The rotor of a frameless motor needs a carrier on its shaft. Take the front face of the nearer ball bearing as zero and measure forward.

The rotor is a steel ring with magnets, 26 mm bore, 33.8 mm outside and 14 mm long. It must lie from 9 to 23 mm to line up with the stator, whose bore is 35 mm. The shaft is 7.97 mm across, but 8.006 mm from 0 to 0.5 mm, where the bearing's seat begins, and ends at 23 mm in an M6 thread; a washer and locknut there clamp the carrier against the bearing's inner ring, 12.5 mm across. A 2 x 2 x 10 mm key is centred at 13 mm, its top 4.8 mm from the shaft's centre. From 0 to 3 mm the housing leaves only a 19 mm hole.

Torque is 0.42 N m running and 1.2 N m at peak, at up to 2,500 rpm, in dry air. 40 a year.

The carrier must centre the rotor, pass 1.2 N m and carry the nut's clamp to the bearing. The rotor brings its own steel ring, so the carrier need not be magnetic, and 6061-T6 is light and quick to turn. Bore and rotor seat are cut in one chucking to run true.

It is 24 mm long, 1 mm more than the plain shaft, so the nut clamps the hub and not the shaft's end. A nose of 11.6 mm diameter passes the housing's hole and touches only the inner ring. At 7 mm a flange, 29 mm across and 2 mm thick, sets the rotor's place at 9 mm.

The 25.96 mm seat leaves a thin film for glue. At peak torque the glue sees 92 N over 1,140 mm², under 0.1 MPa. The 8 mm bore has a broached keyway, 2.06 mm wide, that clears the key's top by 0.2 mm. The key presses on the hub with about 40 MPa. On the 0.5 mm next to the bearing the bore is 0.006 mm tight, and the nut draws it on with under 100 N.

The model, in build123d:

```python
"""Rotor hub. z runs toward the bearing, whose front face is at z = 21."""

from build123d import *

STATOR_SEAT = 12
ROTOR_BORE = 26
SHAFT_D = 8
FRONT_BEARING = 21
HUB_S = -3
KEYWAY_W = 2.06
KEYWAY_TOP = 5
ROTOR_HUB_OUT = [(12.4, HUB_S), (ROTOR_BORE / 2 - 0.02, HUB_S + 0.6), (ROTOR_BORE / 2 - 0.02, STATOR_SEAT), (14.5, STATOR_SEAT), (14.5, STATOR_SEAT + 2), (5.8, STATOR_SEAT + 2), (5.8, FRONT_BEARING)]


def half_section(outside, inside=None, plane=Plane.XZ):
    """The sketch of a turned piece, between its outer and inner outlines."""
    inside = inside or [(0, outside[0][1]), (0, outside[-1][1])]
    with BuildSketch(plane) as section:
        with BuildLine():
            for outline in (outside, inside):
                for a, b in zip(outline, outline[1:]):
                    if len(b) == 3:
                        RadiusArc(a[:2], b[:2], -b[2])
                    else:
                        Line(a[:2], b)
            for k in (0, -1):
                if outside[k][:2] != inside[k][:2]:
                    Line(outside[k][:2], inside[k][:2])
        make_face()
    return section.sketch


def straight(r, start, end):
    return [(r, start), (r, end)]


with BuildPart() as hub:
    revolve(half_section(ROTOR_HUB_OUT, straight(SHAFT_D / 2, HUB_S, FRONT_BEARING)))
    Box(KEYWAY_TOP, KEYWAY_W, 60, align=(Align.MIN, Align.CENTER, Align.CENTER), mode=Mode.SUBTRACT)

result = hub.part
```
